A desktop robot's head rides along a beam on this carriage, 1,200 a year. Axes in mm: f forward from the rail face, z from the beam's underside, x from the carriage's middle. Four guide blocks (tops f 13; centres x ±18, z 28 and 83; M3 at x ±7.5, z ±10 from each) sit behind a fixed strip (f 23.5 to 26.5, z 28 to 96), with slots at z 20 to 28 and 96 to 109. In front it takes the head: M5 at x ±38, z 34.5 and 84.5, 4 mm dowels at x ±38, z 55.5. An 18° wedge, drawn forward by M3 screws at x ±10, z 52.5, grips a 15 mm belt at z 47; the return run passes at z 67. Four cables, 5 mm at most, leave through the upper slot, beside a chain bracket (M3 at x 21 and 34, f 7.5, z 102.5). A home flag needs M3 on the left end, at f 18, z 32.5. The tool weighs 7 kg at f 110; buffers 16 across, at f 14.5, z 82.5 and 417 apart, end 323 of travel with 2.1 kN.

The carriage has to pass round the strip and stay stiff, so I make it a closed ring: a hollow 6063-T6 extrusion, milled on its seats and anodised black. Its length is what the buffers leave, 417 - 323 = 94 mm.

The strip runs through an opening 7 mm deep and 70 high. Above and below it, prongs 5.5 mm thick pass through the slots, 1 mm clear of the strip. A notch 26 mm wide in the upper prong lets the four cables out side by side. It cuts right through that prong, so the ring is closed over 68 of its 94 mm.

The front plate is 10.5 mm thick, enough for M5 threads through it and dowels 6 mm deep. The screws into the guide blocks sit in deep counterbores, with 5 mm of metal under their heads.

The ribs for the belt come with the profile: one straight behind the belt, one sloping at 18° for the wedge. The body ends square, so the buffers strike solid metal in front of the upper blocks, with a little over half their face. The tool's 7 x 9.81 x 0.11 = 7.6 N m passes through both prongs to the two rails.

CAD program (FreeCAD, mm):

```python
"""Carriage. x and z are the brief's; y runs backward and is -18 at the rail face, so f = -18 - y."""

import math
import FreeCAD as App
import Part
from FreeCAD import Vector

Y_TRAVEL = 320
OVERRUN = 1.5  # from each end of the travel until its stop is touched
DOWN = Vector(0, 0, -1)
RIGHT = Vector(1, 0, 0)
BACK = Vector(0, 1, 0)
PITCH = {3: 0.5, 4: 0.7, 5: 0.8, 6: 1.0, 8: 1.25}
CLEAR = {3: 3.4, 4: 4.5, 5: 5.5, 6: 6.6, 8: 9.0}
DRILL_POINT = 0.3  # length of a drill's point, in diameters


def drilled(at, along, d, depth, seat=()):
    """Cutters for a pattern of like holes: their mouths, the way into the piece, and their sizes."""
    cutters = [Part.makeCylinder(d / 2, depth, p, along) for p in at]
    if seat:  # counterbore: diameter, depth
        cutters += [Part.makeCylinder(seat[0] / 2, seat[1], p, along) for p in at]
    return cutters


def blind_pilot(at, along, core, deep):
    """The drilling that comes before a blind tap or reamer, with the drill's point."""
    cutters = drilled(at, along, core, deep)
    return cutters + [Part.makeCone(core / 2, 0, DRILL_POINT * core, p + along * deep, along) for p in at]


def tapped(at, along, d, depth, blind=True):
    cutters = drilled(at, along, d, depth)
    if blind:
        cutters += blind_pilot(at, along, round(d - PITCH[d] + 0.01, 1), depth + 3 * PITCH[d])
    return cutters


def reamed(at, along, d, depth):
    return drilled(at, along, d, depth) + blind_pilot(at, along, d - 0.2, depth + 1.0)


def outline(corners):
    """A face through corners (y, z) at the carriage's left end, rounded where a corner is (y, z, radius)."""
    points = [Vector(-CARRIAGE_L / 2, c[0], c[1]) for c in corners]
    arcs, ends = [], []
    for i, corner in enumerate(corners):
        p = points[i]
        if len(corner) < 3:
            arcs.append(None)
            ends.append((p, p))
            continue
        radius = corner[2]
        before = (points[i - 1] - p).normalize()
        after = (points[(i + 1) % len(points)] - p).normalize()
        half = before.getAngle(after) / 2
        start = p + before * (radius / math.tan(half))
        end = p + after * (radius / math.tan(half))
        middle = p + (before + after).normalize() * (radius / math.sin(half) - radius)
        arcs.append(Part.Arc(start, middle, end).toShape())
        ends.append((start, end))
    edges = []
    for i, arc in enumerate(arcs):
        if arc:
            edges.append(arc)
        edges.append(Part.LineSegment(ends[i][1], ends[(i + 1) % len(ends)][0]).toShape())
    return Part.Face(Part.Wire(edges))


def grid(xs, ys, zs):
    listed = lambda v: v if isinstance(v, (list, tuple)) else [v]
    return [Vector(x, y, z) for x in listed(xs) for y in listed(ys) for z in listed(zs)]


def pair(offset, middle=0):
    return [middle - offset, middle + offset]


def rounded_box(xs, ys, radius):
    return outline([(xs[0], ys[0], radius), (xs[1], ys[0], radius), (xs[1], ys[1], radius), (xs[0], ys[1], radius)])


def rise(length, degrees):
    return length * math.tan(math.radians(degrees))


class GUIDE_12:
    """A miniature profile rail and its block, to the sizes common to their makers."""

    height = 13
    holes_across = 20
    holes_along = 15


BELT_BACK = 1.2
PULLEY_TIP_R = 9.17
BELT_LOW = 3
BELT_OUTSIDE = PULLEY_TIP_R + BELT_BACK
CLAMP_SCREWS = 10
CLAMP_SCREW_OFFSET = -4.5
CLAMP_TOP = 19
CLAMP_RIB = 14.5
WEDGE_ANGLE = 18
WEDGE_RIB = 7
CLAMP_SCREW_HOLE, CLAMP_SCREW_SEAT, CLAMP_SCREW_WALL = 4, 7, 2  # the screws follow the wedge sideways
FLAG_HOLE = 6.5


def wedge_slope(height):
    """How far aside of the drive's middle the wedge meets its rib, at a height over the face."""
    return rise(CLAMP_TOP - height, WEDGE_ANGLE)


def clamp_ribs():
    """Corners (aside, height) of the two ribs that a belt clamp wedges between: one behind the belt, one with the slope."""
    behind = [(-CLAMP_RIB, BELT_LOW, 1), (-BELT_OUTSIDE, BELT_LOW, 0.5), (-BELT_OUTSIDE, CLAMP_TOP)]
    return [*behind, (0, CLAMP_TOP), (wedge_slope(BELT_LOW), BELT_LOW, 0.5), (WEDGE_RIB, BELT_LOW, 0.5), (WEDGE_RIB, CLAMP_TOP)]


def block_screws(guide, rails, blocks):
    """Across and along: where the screws of all blocks lie."""
    return [a for r in rails for a in pair(guide.holes_across / 2, r)], [a for b in blocks for a in pair(guide.holes_along / 2, b)]


BEAM_H = 114
Y_FACE = -18
Y_RAILS = (28, 83)
Y_AXIS_Z = BEAM_H / 2
Y_BLOCKS, CARRIAGE_L = 18, 94
Y_STOP = Y_TRAVEL / 2 + OVERRUN + CARRIAGE_L / 2
Y_SENSOR = (-Y_STOP - 11.5, Y_AXIS_Z - 31)
CHAIN_SCREWS = (21, 34)
CARRIAGE_FRONT, CARRIAGE_PLATE, CARRIAGE_INNER, CARRIAGE_Z = -58, -47.5, -40.5, (14.5, 102.5)
CARRIAGE_SEAT = Y_FACE - GUIDE_12.height
PRONGS, CABLE_NOTCH, NOTCH_FLOOR, LEDGE_Y = (21.5, 27, 97), (-24, 2), 96.5, -25.5
CARRIAGE_SEATS = ((CARRIAGE_Z[0] - 1, Y_AXIS_Z - CLAMP_RIB), (Y_AXIS_Z + 11.5, CARRIAGE_Z[1] - 5))
HEAD_SCREW_X, HEAD_PIN_Z = 38, sum(Y_RAILS) / 2
Y_CLAMP_Z, CLAMP_ROOF, Y_FLAG_H = Y_AXIS_Z + CLAMP_SCREW_OFFSET, Y_FACE - CLAMP_TOP - CARRIAGE_INNER, 18
Y_BLOCK_SCREWS = block_screws(GUIDE_12, Y_RAILS, pair(Y_BLOCKS))
CARRIAGE_HOLES = {
    "blocks": drilled(grid(Y_BLOCK_SCREWS[1], CARRIAGE_FRONT, Y_BLOCK_SCREWS[0]), BACK, CLEAR[3], CARRIAGE_SEAT - CARRIAGE_FRONT, seat=(6, CARRIAGE_SEAT - 5 - CARRIAGE_FRONT)),
    "clamp keyways": drilled(grid(pair(CLAMP_SCREWS), CARRIAGE_FRONT, Y_CLAMP_Z), BACK, 8.5, CARRIAGE_PLATE - CARRIAGE_FRONT),
    "clamp": drilled(grid(pair(CLAMP_SCREWS), CARRIAGE_INNER, Y_CLAMP_Z), BACK, CLAMP_SCREW_HOLE, CLAMP_ROOF, seat=(CLAMP_SCREW_SEAT, CLAMP_ROOF - CLAMP_SCREW_WALL)),
    "head": tapped(grid(pair(HEAD_SCREW_X), CARRIAGE_FRONT, pair(25, HEAD_PIN_Z + 4)), BACK, 5, CARRIAGE_PLATE - CARRIAGE_FRONT, False),
    "pins": reamed(grid(pair(HEAD_SCREW_X), CARRIAGE_FRONT, HEAD_PIN_Z), BACK, 4, 6),
    "chain": tapped(grid(CHAIN_SCREWS, LEDGE_Y, CARRIAGE_Z[1]), DOWN, 3, 5, False),
    "flag": tapped([Vector(-CARRIAGE_L / 2, Y_FACE - Y_FLAG_H, Y_SENSOR[1] + FLAG_HOLE)], RIGHT, 3, 7),
}


def carriage_band():
    """A closed profile round the band: its two prongs pass through the beam's slots."""
    (low, top), (lower, upper) = CARRIAGE_Z, CARRIAGE_SEATS
    ribs = [(Y_FACE - height, Y_AXIS_Z + aside, *radius) for aside, height, *radius in clamp_ribs()]
    below = [(CARRIAGE_FRONT, low, 1), (CARRIAGE_PLATE, low, 1), (CARRIAGE_PLATE, PRONGS[0], 0.5), (CARRIAGE_INNER, PRONGS[0], 0.5), (CARRIAGE_INNER, lower[0], 0.5), (CARRIAGE_SEAT, lower[0], 0.5)]
    belt = [(CARRIAGE_SEAT, lower[1]), *ribs, (Y_FACE - CLAMP_TOP, upper[0], 0.5), (CARRIAGE_SEAT, upper[0])]
    above = [(CARRIAGE_SEAT, upper[1]), (LEDGE_Y + 5, upper[1], 0.5), (LEDGE_Y + 5, top, 0.5), (CARRIAGE_FRONT, top, 1)]
    length = RIGHT * CARRIAGE_L
    band = outline([*below, *belt, *above]).extrude(length)
    return band.cut(rounded_box((CARRIAGE_PLATE, CARRIAGE_INNER), PRONGS[1:], 1).extrude(length))


carriage = carriage_band()
notch = Part.makeBox(CABLE_NOTCH[1] - CABLE_NOTCH[0], -CARRIAGE_FRONT, BEAM_H - NOTCH_FLOOR, Vector(CABLE_NOTCH[0], CARRIAGE_FRONT, NOTCH_FLOOR))
carriage = carriage.cut(notch)
carriage = carriage.cut([cutter for cutters in CARRIAGE_HOLES.values() for cutter in cutters])

result = carriage
Part.show(result)
```
